Background: a crop-spraying drone lands on two ground runners, often on stubble and uneven soil. Design the runner.

Requirements, measured from its middle in the plane of the leg frame, which leans 15 degrees:

- Two 16 mm round legs are joined to it at ±141 mm, on the ground line (the centre line of the lengths that rest on the ground), and need a straight seat.
- It must rest on the ground near its two ends only, so that a hump under its middle doesn't rock the aircraft.
- At the middle it carries a hose branch 30 mm long, whose underside lies about 142 mm above the ground line.
- Bought rubber caps for 16 mm tube close both ends.
- It may be up to 480 mm long.
- Each leg brings down 184 N in a hard landing, and the ground may meet only the runner's tips.
- It is wet, scraped and rinsed daily.
- Quantity: 300 a year.

The runner needs two ground lengths and a raised middle, which one bent tube gives without joints. I take 6061 tube of 16 × 1.5 mm to suit the end caps. It is bent in the T4 temper, welded to the legs, aged to T6 and powder-coated.

It is 428 mm long. If only a tip touches, the leg's 184 N acts 73 mm away: 13.4 N m on 227 mm³ is 59 MPa.

The sides of the arch rise at 78 degrees. With 32 mm bends at the foot, the ground length is straight from 132 mm outward, so a 16 mm leg at 141 mm sits wholly on straight tube. The upper bends have a 48 mm radius and leave 77 mm of straight at the top, enough for the hose branch and its tie. About 72 mm of straight remains between the bends on each side for the bender to grip.

CAD program (CadQuery, mm):

```python
"""Skid."""

from math import radians, tan
import cadquery as cq

LEG_D = 16
LEG_WALL = 1.5
BEND_R = 32
SKID_HALF = 214
ARCH_X, ARCH_H, ARCH_ANGLE, ARCH_R = 106, 134, 78, 48
ARCH_TOP_X = ARCH_X - ARCH_H / tan(radians(ARCH_ANGLE))
SKID_PATH = [(-SKID_HALF, 0), (-ARCH_X, 0), (-ARCH_TOP_X, ARCH_H), (ARCH_TOP_X, ARCH_H), (ARCH_X, 0), (SKID_HALF, 0)]
SKID_BENDS = [BEND_R, ARCH_R, ARCH_R, BEND_R]
corners = [cq.Vector(x, y, 0) for x, y in SKID_PATH]
radii = SKID_BENDS

path = cq.Workplane("XY").moveTo(*SKID_PATH[0])
for before, corner, after, radius in zip(corners, corners[1:], corners[2:], radii):
    # every bend turns through ARCH_ANGLE
    setback = radius * tan(radians(ARCH_ANGLE / 2))
    start = corner + (before - corner).normalized() * setback
    end = corner + (after - corner).normalized() * setback
    path = path.lineTo(start.x, start.y).tangentArcPoint((end.x, end.y), relative=False)
path = path.lineTo(*SKID_PATH[-1])

result = (
    cq.Workplane("YZ", origin=(-SKID_HALF, 0, 0))
    .circle(LEG_D / 2)
    .circle(LEG_D / 2 - LEG_WALL)
    .sweep(path)
)
```
